A robot arm stands on a welded steel column in the middle of a driverless vehicle, and this is the column's base; 200 a year. The arm tilts the column with up to 430 N m in any direction. Datum is the column's middle on the aluminium deck. M8 screws to the base below pass the deck at (±88, ±200). Two 12 mm pins, a round one at (92, -85) and a diamond pin at (-92, 85), stand 11 mm out of it. The deck has cable openings that must stay free: 44 mm round at (-33, -207) and 130 x 44 mm at (0, 204). Four steel tubes, 40 mm square, rise at (±92, ±282). An arm controller of 11.5 kg stands between them, with M5 lugs at (±45, ±158). Cover panels leave 224 mm by 636 mm.

The tubes stand 82 mm further out than the screws, so this plate works in bending. Across the narrow side 430 N m puts 430 / (2 x 0.184) = 1,170 N into a tube. Over the 62 mm from the tube's face to the screw that makes 72 N m. Beside the wide cable opening the screw's hole leaves 38 mm of each half, which at 8 mm thickness sees about 180 MPa. S235 yields at 235 MPa, so it is enough for that peak, and it welds well to the tubes.

The plate is 224 x 604 mm and laser-cut. It repeats the deck's cable openings, and has a 130 x 250 mm window under the controller.

Holes are drilled, tapped and reamed in a jig after the column is welded, because welding would move them. The pin holes are 12.1 mm: close enough to place the column, loose enough to lower it on. The controller's lugs get M5 threads.

CAD program (build123d, mm):

```python
"""Column foot. z = 0 is the floor; the plate lies on the deck, whose top is at z = 400."""

from build123d import *

SKIN = 2
SKIRT_TOP = 286
ROOF_TOP = SKIRT_TOP - SKIN
PILOT_D = 12
PILOT_AT = (92, -85)
PILOT_HOLE = PILOT_D + 0.1  # in deck and column foot; along the pins' line the diamond pin leaves 0.3 each way
DECK_TOP = 400
POST = 40
POST_X = 92
POST_Y = 282
FRAME_T = 8
LOOM, POWER_SLOT = (44, 44, 22), (130, 44, 10)
CLEAR = {3: 3.4, 4: 4.5, 5: 5.5, 6: 6.6, 8: 9, 10: 11}
UP = (Align.CENTER, Align.CENTER, Align.MIN)
HERE, TURN = Location(), Rot(0, 0, 180)


def frame(origin, z, x):
    return Location(Plane(origin, x_dir=x, z_dir=z))


def under(x, y, z):
    return frame((x, y, z), (0, 0, -1), (1, 0, 0))


def both(places):
    return [turn * p for turn in (HERE, TURN) for p in places]


def within(places, inner):
    return [p * q for p in places for q in inner]


def grid(x, y, z, down=False):
    return [(under if down else Pos)(sx * x, sy * y, z) for sx in (-1, 1) for sy in (-1, 1)]


COLUMN_SCREWS, PILOTS = grid(88, 200, DECK_TOP + FRAME_T), both([Pos(*PILOT_AT, ROOF_TOP)])
LOOM_Y = -204
LOOM_HOLE, POWER_HOLE = Pos(-33, LOOM_Y - 3, DECK_TOP + FRAME_T), Pos(0, -LOOM_Y, DECK_TOP + FRAME_T)
CONTROLLER = Pos(0, 0, DECK_TOP + FRAME_T)
CONTROLLER_EARS = grid(45, 158, 4)


def block(x0, x1, y0, y1, z0, z1, mode=Mode.ADD):
    with Locations(((x0 + x1) / 2, (y0 + y1) / 2, (z0 + z1) / 2)):
        Box(abs(x1 - x0), abs(y1 - y0), abs(z1 - z0), mode=mode)


def disc(d, z0, z1, mode=Mode.ADD, at=(HERE,)):
    with Locations(*[p * Pos(0, 0, min(z0, z1)) for p in at]):
        Cylinder(d / 2, abs(z1 - z0), align=UP, mode=mode)


def holes(places, d, depth, start=0):
    disc(d, -start, -depth, Mode.SUBTRACT, places)


def pad(places, w, h, r, z0, z1, mode=Mode.ADD):
    """Rectangles with round corners, from z0 to z1 at each place."""
    for p in places:
        with BuildSketch(Plane(p * Pos(0, 0, z0))) as shape:
            if 2 * r == w == h:
                Circle(r)
            elif 2 * r >= min(w, h):
                SlotOverall(max(w, h), min(w, h), rotation=0 if w > h else 90)
            else:
                RectangleRounded(w, h, r)
        extrude(shape.sketch, z1 - z0, mode=mode)


def windows(places, w, h, r, depth=SKIN):
    pad(places, w, h, r, -depth, 0, Mode.SUBTRACT)


def loom_ways(depth):
    windows([LOOM_HOLE], *LOOM, depth)
    windows([POWER_HOLE], *POWER_SLOT, depth)


top = DECK_TOP + FRAME_T
with BuildPart() as plate:
    block(-POST_X - POST / 2, POST_X + POST / 2, -POST_Y - POST / 2, POST_Y + POST / 2, DECK_TOP, top)
    windows([CONTROLLER], 130, 250, 25, FRAME_T)
    loom_ways(FRAME_T)
    holes(COLUMN_SCREWS + grid(POST_X, POST_Y, top), CLEAR[8], FRAME_T)
    disc(PILOT_HOLE, 0, top - ROOF_TOP, Mode.SUBTRACT, PILOTS)
    holes(within([CONTROLLER], CONTROLLER_EARS), 5, 14)

result = plate.part
```
